A vacuum pump box, 52 x 72 mm with 7.5 mm corners and 2 mm walls, needs a cover that also holds its contents down. Depths are below the rim, x right and y back from the centre, in mm: a motor along y at x 4, depth 19.3, wears 1.5 thick foam, 27.4 across, at y -3.5 and 20.5, to be squeezed to 1; a valve frame with its top at depth 17, under a 1.5 pad to be squeezed to 1, is open inside a 1 mm rim whose long sides lie at x -22.7 and -10.7, y -7 to 13; a 1.6 board ends at depth 3, x -12.5, y -33.2 to -9.2; a 4.4 tee sits at x 20.3, y 4, depth 16.5, with a 5 mm hose to the right that users will pull. The shell offers 4.5 wide ledges, undersides at depth 10.85 and edges at x ±22.9: right at y -20 and 13.5, left at ±20. Under each ledge a window in the floor lets a blade up to the catch. A groove in the right wall, 9.2 wide about y 4, reaches out to x 24.35 and down to depth 19.9. The cover meets about 20 N of push, opens for repair, and is made 3,000 times a year.

The cover has to press, locate and still come off, so it is one ABS injection moulding: a 2 mm top with ribs 1.2 to 1.3 mm thick at the root, thin enough not to show through.

Four snap arms 11 mm long taper from 1.2 to 0.9 mm and bend 0.6 mm past the ledges: 1.5 x 1.2 x 0.6 / 11² = 0.9% strain, which ABS springs back from. A slide from each long side forms the hooks, so the top stays closed. The hooks are square and do not let go to a pull: two blades, pushed up through the left floor windows, press those arms in and free that side, and the cover then swings off. A 2.5 mm lip locates the cover and is cut away round the arms.

Paired saddle ribs, hollowed to 13.2 mm radius, squeeze the motor's foam by a third. Two legs stand 12 mm apart, over the valve frame's sides; closer together they would push the pad into its open middle. A post shuts the tee in, and a fork with a 4.6 mm slot pinches the hose. A second fork holds the board's top edge, and a rib behind its corner takes the push of a plug.

The model, in build123d:

```python
"""Lid. z = 0 lies on the shell's rim; RIM_Z, LEDGE_Z, AIR_Z, PUMP_Z and VALVE_Z are heights above the box's underside."""

from math import cos, radians, sin, tan
from build123d import *

DRAFT = 1
RIB_DRAFT = 0.5
WALL = 2
ROOT_R = 0.3
RIB_T = 1.2
EDGE = 0.3
BOX_W, BOX_L, BOX_H, BOX_R = 52, 72, 37, 7.5
LID_T, LID_INSET, LID_LEAN, LID_EDGE = 2, 0.15, 8, 0.3
RIM_Z = BOX_H - LID_T
FIT = 0.3  # play a side at the root of moulded guides
LIP_T, LIP_H, LIP_GAP, LEAD_IN = 1.2, 2.5, 1.5, 0.4
GROOVE_H = 1.2
FORK_L = 5
BACKSTOP_L = 5
SNAP_W, SNAP_L, SNAP_ROOT_T, SNAP_TIP_T = 8, 11, 1.2, 0.9
SNAP_CATCH, SNAP_LAND, SNAP_NOSE, SNAP_PLAY = 0.6, 0.8, 1.8, 0.15
SNAP_Y, CRADLE_SNAP_Y = 20, 13.5  # the right rear window lies ahead of the motor's cradle
LEDGE_Z = RIM_Z - SNAP_L + SNAP_PLAY
LEDGE_ROOT_X = BOX_W / 2 - WALL - (RIM_Z - LEDGE_Z) * tan(radians(DRAFT))
SNAP_X = LEDGE_ROOT_X - FIT - SNAP_CATCH
SNAP_TIP_L = SNAP_L + SNAP_LAND + SNAP_NOSE
SOCKET_X = -9.2
AIR_Y = 4
AIR_Z = 18.5
PUMP_X, PUMP_Y, PUMP_Z = 4, -7, 15.7  # the middle of the motor's front face
MOTOR_D = 24.4
MOTOR_L = 31
FOAM_T = 1.5
FOAM_SQUEEZE = 0.5
CRADLE_R = MOTOR_D / 2 + FOAM_T - FOAM_SQUEEZE
CRADLE_PITCH = 24
CRADLE_RIB_PITCH = 3.8
SADDLE_W = 16
SADDLE_H = 8.5
CRADLES_Y = [PUMP_Y + (MOTOR_L + side * CRADLE_PITCH) / 2 for side in (-1, 1)]
CRADLE_RIBS_Y = [y + side * CRADLE_RIB_PITCH / 2 for y in CRADLES_Y for side in (-1, 1)]
VALVE_W, VALVE_H, VALVE_L, VALVE_FRAME_T = 13, 15, 20, 1
PAD_FITTED = FOAM_T - FOAM_SQUEEZE
VALVE_X, VALVE_Y, VALVE_Z = -16.7, 13, WALL + PAD_FITTED + VALVE_H / 2
VALVE_MID_Y, PRESSER_W, PRESSER_PITCH = VALVE_Y - VALVE_L / 2, 10, VALVE_W - VALVE_FRAME_T
TEE_X, TEE_HUB, TEE_LIP, TEE_LIP_H, TEE_PLAY = 20.3, 2.2, 1, 1.3, 0.1
GRIP_D, GRIP_X, GRIP_T, GRIP_W, GRIP_LEG = 4.6, 23.6, 1.3, 8.6, 2.8  # the fork that pinches the main hose behind the tee's ridge
TEE_SEAT_X, TEE_SEAT_W = TEE_X - TEE_HUB - TEE_PLAY - TEE_LIP, 2 * (TEE_HUB - TEE_PLAY)
BOARD_L, BOARD_H, BOARD_T = 24, 30, 1.6
SOCKET_H = 5
BOARD_X = SOCKET_X - SOCKET_H / 2
BOARD_Y = -21.2
BOARD_MID_X, BOARD_REAR_Y, SLOT_W = BOARD_X - BOARD_T / 2, BOARD_Y + BOARD_L / 2, BOARD_T + 2 * FIT
FORK_Z = WALL + BOARD_H - GROOVE_H - RIM_Z
SNAPS = [Pos(0, y) * Rot(0, 0, turn) for turn, y in ((0, -SNAP_Y), (0, CRADLE_SNAP_Y), (180, -SNAP_Y), (180, SNAP_Y))]


def profile(points, plane=Plane.XZ):
    """A closed outline through (u, v) or (u, v, corner radius)."""
    with BuildSketch(plane) as outline:
        Polygon(*[p[:2] for p in points], align=None)
        for u, v, radius in (p for p in points if len(p) == 3):
            fillet(outline.vertices().sort_by_distance((u, v, 0))[0], radius)
    return outline.sketch


def box_outline(inset, z):
    with BuildSketch(Plane.XY.offset(z)) as outline:
        RectangleRounded(BOX_W - 2 * inset, BOX_L - 2 * inset, BOX_R - inset)
    return outline.sketch


def notch(u, v, width, plane, way=1):
    """A drafted slot with a round end about (u, v), open upward (way 1) or downward (way -1)."""
    r, spread = width / 2, BOX_H * tan(radians(DRAFT))
    side, foot = r * cos(radians(DRAFT)), v - way * r * sin(radians(DRAFT))
    with BuildSketch(plane) as outline:
        with BuildLine():
            ThreePointArc((u - side, foot), (u, v - way * r), (u + side, foot))
            Polyline((u + side, foot), (u + side + spread, foot + way * BOX_H), (u - side - spread, foot + way * BOX_H), (u - side, foot))
        make_face()
    return outline.sketch


def rib(start, end, root_z, tip_z, thickness, lead_in=0):
    """A rib between two points of the plan, drafted all round from its root; lead_in chamfers its tip at the second point."""
    run = Vector(end) - Vector(start)
    with BuildPart() as web:
        with BuildSketch(Plane((*start, root_z), x_dir=run, z_dir=(0, 0, tip_z - root_z))):
            Rectangle(run.length, thickness, align=(Align.MIN, Align.CENTER))
        extrude(amount=abs(tip_z - root_z), taper=RIB_DRAFT)
        if lead_in:
            tip = web.faces().sort_by(Axis.Z, reverse=tip_z > root_z)[0]
            chamfer(tip.edges().sort_by(Axis((0, 0, 0), run))[-1], lead_in)
    return web.part


def lid_rib(start, end, tip_z, thickness=RIB_T, lead_in=0):
    return rib(start, end, 0, tip_z, thickness, lead_in)


def mouth(x, y, z, width, length):
    """The wide end of the lead-in of a pocket for a part of that width and length."""
    with BuildSketch(Plane.XY.offset(z)) as outline:
        with Locations((x, y)):
            Rectangle(width + 2 * (FIT + LEAD_IN), length + 2 * (FIT + LEAD_IN))
    return outline.sketch


def row(count, pitch):
    return [(k - (count - 1) / 2) * pitch for k in range(count)]


def snap_arm():
    """One of the lid's arms, on the right and about y = 0."""
    arm, crest = SNAP_X - FIT, SNAP_X + SNAP_CATCH
    back = arm - SNAP_ROOT_T
    with BuildPart() as snap:
        extrude(profile([(back - 1, 0), (back - 1, 1), (arm + 1, 1), (arm + 1, 0), (arm, 0, ROOT_R), (arm, -SNAP_L), (crest, -SNAP_L),
                         (crest, -SNAP_L - SNAP_LAND), (arm, -SNAP_TIP_L), (arm - SNAP_TIP_T, -SNAP_TIP_L), (back, 0, ROOT_R)]), SNAP_W, both=True)
        add(rib((0, 0), (BOX_W / 2, 0), LID_T, -SNAP_TIP_L - LID_T, SNAP_W), mode=Mode.INTERSECT)
    return snap.part


def rooted(web):
    """A rib of the lid, with its root rounded into a slice of the lid."""
    with BuildPart() as rounded:
        extrude(box_outline(WALL / 2, 0), LID_T / 2)
        add(web)
        underside = rounded.faces().filter_by(lambda face: face.inner_wires())[0]
        fillet(underside.inner_wires()[0].edges(), ROOT_R)
    return rounded.part


def tee_post():
    """The lid's post, which shuts the tee in its seat, and its fork, which pinches the main hose on the nozzle and leads a pull into the wall."""
    hose_z, post_x = AIR_Z - RIM_Z, TEE_SEAT_X + TEE_LIP / 2
    hub_z = hose_z + TEE_HUB + TEE_PLAY
    with BuildPart() as post:
        add(lid_rib((GRIP_X, AIR_Y - GRIP_W / 2), (GRIP_X, AIR_Y + GRIP_W / 2), hose_z - GRIP_LEG, GRIP_T))
        with BuildSketch(Plane.YZ.offset(GRIP_X)):
            add(notch(AIR_Y, hose_z, GRIP_D, Plane.XY, -1))
            with Locations((AIR_Y, hose_z - GRIP_LEG)):
                Trapezoid(GRIP_D + 4 * LEAD_IN, GRIP_LEG / 2, 55, align=(Align.CENTER, Align.MIN))
        extrude(amount=GRIP_T / 2, both=True, mode=Mode.SUBTRACT)
        add(lid_rib((post_x - RIB_T / 2, AIR_Y), (post_x + RIB_T / 2, AIR_Y), hub_z - TEE_LIP_H, TEE_SEAT_W, EDGE))
        add(lid_rib((post_x, AIR_Y), (GRIP_X, AIR_Y), hub_z, lead_in=GRIP_T))
    return post.part


def board_fork():
    """The lid's fork over the board's top edge."""
    y, prongs = BOARD_Y - 1, [BOARD_MID_X + x for x in row(2, SLOT_W + RIB_T)]
    with BuildPart() as fork:
        add(lid_rib((prongs[0], y), (prongs[1], y), WALL + BOARD_H + FIT - RIM_Z))
        for x in prongs:
            add(lid_rib((x, y - FORK_L / 2), (x, y + FORK_L / 2), FORK_Z))
        extrude(mouth(BOARD_MID_X, y, FORK_Z, BOARD_T, FORK_L), LEAD_IN, taper=45, mode=Mode.SUBTRACT)
    return fork.part


lip_x, open_from, backstop_y = BOX_W / 2 - WALL - FIT - LIP_T / 2, VALVE_MID_Y - PRESSER_W / 2 - LIP_GAP, BOARD_REAR_Y + FIT
with BuildPart() as lid:
    extrude(box_outline(LID_INSET, 0), LID_T, taper=LID_LEAN)
    fillet(lid.edges().group_by(Axis.Z)[-1], LID_EDGE)
    # Locating lip, cut back round four snap arms, the valve's legs and the hose's fork
    extrude(box_outline(WALL + FIT, 0), -LIP_H, taper=DRAFT)
    chamfer(lid.edges().group_by(Axis.Z)[0], LEAD_IN)
    extrude(box_outline(WALL + FIT + LIP_T, -LIP_H), LIP_H, taper=DRAFT, mode=Mode.SUBTRACT)
    fillet(lid.edges(Select.LAST).group_by(Axis.Z)[-1], ROOT_R)
    with BuildSketch(Plane.XY.offset(-LIP_H)):
        with Locations(*SNAPS), Locations((lip_x, 0)):
            Rectangle(2 * LIP_T, SNAP_W + 2 * LIP_GAP)
        with Locations((0, open_from)), GridLocations(2 * lip_x, 0, 2, 1):
            Rectangle(2 * LIP_T, SNAP_Y - SNAP_W / 2 - open_from, align=(Align.CENTER, Align.MIN))
    extrude(amount=LIP_H, taper=DRAFT, mode=Mode.SUBTRACT)
    with Locations(*SNAPS):
        add(snap_arm())
    # Two saddles of two ribs each press the wrapped motor into its cradles
    for y in CRADLE_RIBS_Y:
        add(rooted(lid_rib((PUMP_X - SADDLE_W / 2, y), (PUMP_X + SADDLE_W / 2, y), -SADDLE_H)))
    with Locations((PUMP_X, PUMP_Y + MOTOR_L / 2, PUMP_Z - RIM_Z)):
        Cylinder(CRADLE_R, MOTOR_L, rotation=(90, 0, 0), mode=Mode.SUBTRACT)
    # Two legs, one over each side of the valve's open frame, press it between its pads; the leads pass between them
    pad_z = VALVE_Z + VALVE_H / 2 + PAD_FITTED - RIM_Z
    for x in row(2, PRESSER_PITCH):
        add(rooted(lid_rib((VALVE_X + x, VALVE_MID_Y - PRESSER_W / 2), (VALVE_X + x, VALVE_MID_Y + PRESSER_W / 2), pad_z)))
    # Holders for tee, hose and board; a rib behind the board's top corner takes the push of a plug
    add(rooted(tee_post()))
    add(rooted(board_fork()))
    add(rooted(lid_rib((BOARD_MID_X, backstop_y + BACKSTOP_L), (BOARD_MID_X, backstop_y), FORK_Z - GROOVE_H, lead_in=2 * LEAD_IN)))

result = lid.part
```
